A rubber track is to be driven by a toothed wheel on a hydraulic hub. The wheel wears in grit, and a mechanic must be able to replace it.

- Track: 72 mm pitch, measured on steel cords 6.9 mm under its inner face. Drive holes are 40 mm along and 28 mm across, on the middle line.
- Guide lugs stand 18 mm in from the inner face, 16 to 36 mm to each side of the middle.
- Hub: 205 mm spigot. Its flange is 288 mm across and lies 12.5 to 31 mm inboard of the track's middle.
- Nine M12 threads in the flange, on a 256 mm circle.
- Torque: 1.8 kN m, in both directions.
- 240 a year.

The guide lugs set the number of teeth. They must turn outside the hub's 144 mm flange radius, so the track's inner face needs a radius of at least 162 mm. Fourteen teeth give 14 x 72 / 2π - 6.9 = 153.5 mm, which is too small. Fifteen give 165 mm and 3 mm of clearance.

The wheel is 25 mm thick. That fills the 28 mm drive holes with 1.5 mm each side, and brings its back face onto the hub's flange. The teeth stand 19 mm proud and taper to rounded tips, so they enter and leave the 40 mm holes freely.

Grit wears the flanks, so I use 450 HB wear plate, cut to its outline with no machining of the teeth. The nine 13.5 mm holes are drilled in a jig. The 205.5 mm bore centres the wheel on the spigot.

CAD program (build123d, mm):

```python
"""Sprocket."""

import math
from build123d import *

CUT = Mode.SUBTRACT
CLEAR = {4: 4.5, 6: 6.6, 8: 9, 10: 11, 12: 13.5, 16: 17.5}  # clearance holes
SPROCKET_R = 165
SPROCKET_TIP = 184
SPROCKET_TEETH = 15
SPROCKET_T = 25
HUB_D, HUB_BOLT_R, HUB_BOLTS = 205, 128, 9


class Outline(BaseSketchObject):
    """A closed outline through corners (x, y) or (x, y, radius)."""

    def __init__(self, *corners, mode=Mode.ADD):
        points, edges, ends = [Vector(c[0], c[1]) for c in corners], [], []
        for k, (corner, p) in enumerate(zip(corners, points)):
            back, on = (points[k - 1] - p).normalized(), (points[(k + 1) % len(points)] - p).normalized()
            half, r = math.radians(back.get_angle(on)) / 2, corner[2] if len(corner) > 2 else 0
            ends.append((p + back * (r / math.tan(half)), p + (back + on).normalized() * (r / math.sin(half) - r), p + on * (r / math.tan(half))) if r else (p,))
        for k, end in enumerate(ends):
            if (end[0] - ends[k - 1][-1]).length > 1e-6:
                edges.append(Edge.make_line(ends[k - 1][-1], end[0]))
            if len(end) == 3:
                edges.append(Edge.make_three_point_arc(*end))
        face = Face(Wire(edges))
        super().__init__(face if face.normal_at().Z > 0 else -face, mode=mode)


class Holes(BaseSketchObject):
    """Round holes of one size."""

    def __init__(self, spots, d):
        super().__init__(Sketch([Face(Wire.make_circle(d / 2, Plane((*spot, 0)))) for spot in spots]), mode=CUT)


def circle(r, count, start=0.0):
    return [polar(r, start + 360 * k / count) for k in range(count)]


def polar(r, angle):
    return r * math.cos(math.radians(angle)), r * math.sin(math.radians(angle))


with BuildPart() as sprocket:
    with BuildSketch():
        Circle(SPROCKET_R)
        with PolarLocations(0, SPROCKET_TEETH):
            Outline((SPROCKET_R - 4, -17), (SPROCKET_TIP, -7, 4), (SPROCKET_TIP, 7, 4), (SPROCKET_R - 4, 17))
        Holes([(0, 0)], HUB_D + 0.5)
        Holes(circle(HUB_BOLT_R, HUB_BOLTS), CLEAR[12])
    extrude(amount=SPROCKET_T / 2, both=True)

result = sprocket.part
```
